This plate ties together the tops of five columns in a screw lift and keeps screw, guides and drive in line. Datum: the lift axis at the plate's underside.

- Centre: a Ø114.3 column with six M6 on 102. Its Ø90 bearing stands 3 mm proud, and a turning Ø62 hub passes up through the plate. Only the bearing's outer ring may be touched.
- (±128, ±128): the other four columns, Ø54. Guide bushes go down through the plate into them, body Ø33, with Ø56 flanges on top and four M5 on 44 into each column.
- (0, 91): gear motor below, pilot 50, four M5 on 70. Its pinion meshes with a gear on the lift axis.
- A second motor and its leads travel up and down behind x −96, within y ±68.

Batteries limit the plate to x −160 and controls to x 178. The guides bring 380 N m of tilt. A switch bracket, gear hood and cable clips fix on top. Make 150 a year.

The positions of the bores decide how freely the lift runs and how the gears mesh, so I mill all of them in one set-up, with the underside up. The plate is 12.7 mm 6061.

The outline is 312 mm square with corners of radius 28, concentric with the guide flanges and level with their edges. That keeps it 4 mm off the batteries. A notch from the rear to x −92, 144 mm wide, lets the travelling motor and leads pass with about 4 mm to spare.

In the middle, a Ø90 recess 3 mm deep takes the proud bearing. The Ø82 bore above it leaves a 4 mm lip that touches only the outer ring and clears the hub by 10 mm all round. The Ø33 bores locate the guide bushes directly. The recess, the pilot bore and the Ø33 bores have a 0.5 mm lead-in on the underside, and nine M4 threads take the small fittings. The guide bushes enter from above, though, where a sharp mouth would give them no lead, so the Ø33 bores have a 0.5 mm chamfer on top too. A back-chamfering cutter reaches it through the bore, in the same set-up.

The part in OpenSCAD (millimetres):

```openscad
// Mounting plate.

$fn = 96;

ARM_T = 12.7;
CLEAR_5 = 5.5;
CLEAR_6 = 6.6;
LEAD_IN = 0.5;
EPS = 0.01;

function four(x, y) = [[x, y], [-x, y], [-x, -y], [x, -y]];

function ring(count, circle, start = 0) =
    [for (k = [0 : count - 1]) let (a = start + 360 * k / count) circle / 2 * [cos(a), sin(a)]];

function around(centre, points) = [for (p = points) centre + p];

MOTOR_PILOT = 50;
MOTOR_SCREWS = ring(4, 70, 45);
MODULE = 2;
LIFT_TEETH = 65;
LIFT_PINION_TEETH = 26;
LIFT_PINION = [0, MODULE * (LIFT_TEETH + LIFT_PINION_TEETH) / 2];
MOUNT = 312;
MOUNT_R = 28;
MOUNT_NOTCH = [-92, 144];
NOTCH_R = 10;
PILLAR_SCREWS = ring(6, 102);
THRUST_D = 90;
THRUST_PROUD = 3;
GUIDE = 128;
GUIDE_BUSH_D = 33;
GUIDES = four(GUIDE, GUIDE);
GUIDE_SCREWS = ring(4, 44, 45);
HOOD_Y = [-72, 126];
HOOD_SCREWS = [for (x = [-45, 45], y = [HOOD_Y[0] - 12, HOOD_Y[1] + 12]) [x, y]];
FLAG_Y = -140;
BRACKET_SCREWS = [[38, FLAG_Y], [52, FLAG_Y]];
MAIN_CLIPS = [[-78, 149], [78, 149], [-78, -149]];

// Holes of diameter d into the face at z; way -1 goes in from below.
module drill(points, z, d, depth = ARM_T + EPS, way = 1) {
    for (p = points)
        translate([p[0], p[1], z])
            rotate([way > 0 ? 0 : 180, 0, 0])
                translate([0, 0, -depth])
                    cylinder(d = d, h = depth + EPS);
}

// Chamfers the mouths of bores of diameter d in the face at z.
module lead_in(points, z, d, way = 1) {
    for (p = points)
        translate([p[0], p[1], z])
            rotate([way > 0 ? 0 : 180, 0, 0])
                translate([0, 0, -2 * LEAD_IN])
                    cylinder(r1 = d / 2 - LEAD_IN, r2 = d / 2 + LEAD_IN + EPS, h = 2 * LEAD_IN + EPS);
}

// Rounded rectangle, grown by grow on every side.
module rounded(w, h, r, grow = 0) {
    hull()
        for (p = four(w / 2 - r, h / 2 - r))
            translate(p) circle(r + grow);
}

// Square plate with its lower edge chamfered.
module blank() {
    hull() {
        linear_extrude(ARM_T) rounded(MOUNT, MOUNT, MOUNT_R, -LEAD_IN);
        translate([0, 0, LEAD_IN])
            linear_extrude(ARM_T - LEAD_IN) rounded(MOUNT, MOUNT, MOUNT_R);
    }
}

// Notch in the left side, flared at the bottom to chamfer its edge.
module notch() {
    translate([MOUNT_NOTCH[0] - MOUNT / 2, 0, 0]) {
        linear_extrude(ARM_T + 1) rounded(MOUNT, MOUNT_NOTCH[1], NOTCH_R);
        hull() {
            translate([0, 0, -1])
                linear_extrude(1) rounded(MOUNT, MOUNT_NOTCH[1], NOTCH_R, LEAD_IN);
            linear_extrude(LEAD_IN) rounded(MOUNT, MOUNT_NOTCH[1], NOTCH_R);
        }
    }
}

BUSH_HOLES = [for (g = GUIDES) each around(g, GUIDE_SCREWS)];
MOUNT_BORE = 82;  // the plate bears on the bearing's outer ring only

difference() {
    blank();
    notch();
    drill([[0, 0]], ARM_T, MOUNT_BORE);
    drill([[0, 0]], 0, THRUST_D, THRUST_PROUD, -1);
    drill([LIFT_PINION], ARM_T, MOTOR_PILOT);
    drill(GUIDES, ARM_T, GUIDE_BUSH_D);
    drill(concat(BUSH_HOLES, around(LIFT_PINION, MOTOR_SCREWS)), ARM_T, CLEAR_5);
    drill(PILLAR_SCREWS, ARM_T, CLEAR_6);
    drill(concat(BRACKET_SCREWS, HOOD_SCREWS, MAIN_CLIPS), ARM_T, 4);
    lead_in([[0, 0]], 0, THRUST_D, -1);
    lead_in([LIFT_PINION], 0, MOTOR_PILOT, -1);
    lead_in(GUIDES, 0, GUIDE_BUSH_D, -1);
    lead_in(GUIDES, ARM_T, GUIDE_BUSH_D);  // the guide bushes enter from above
}
```
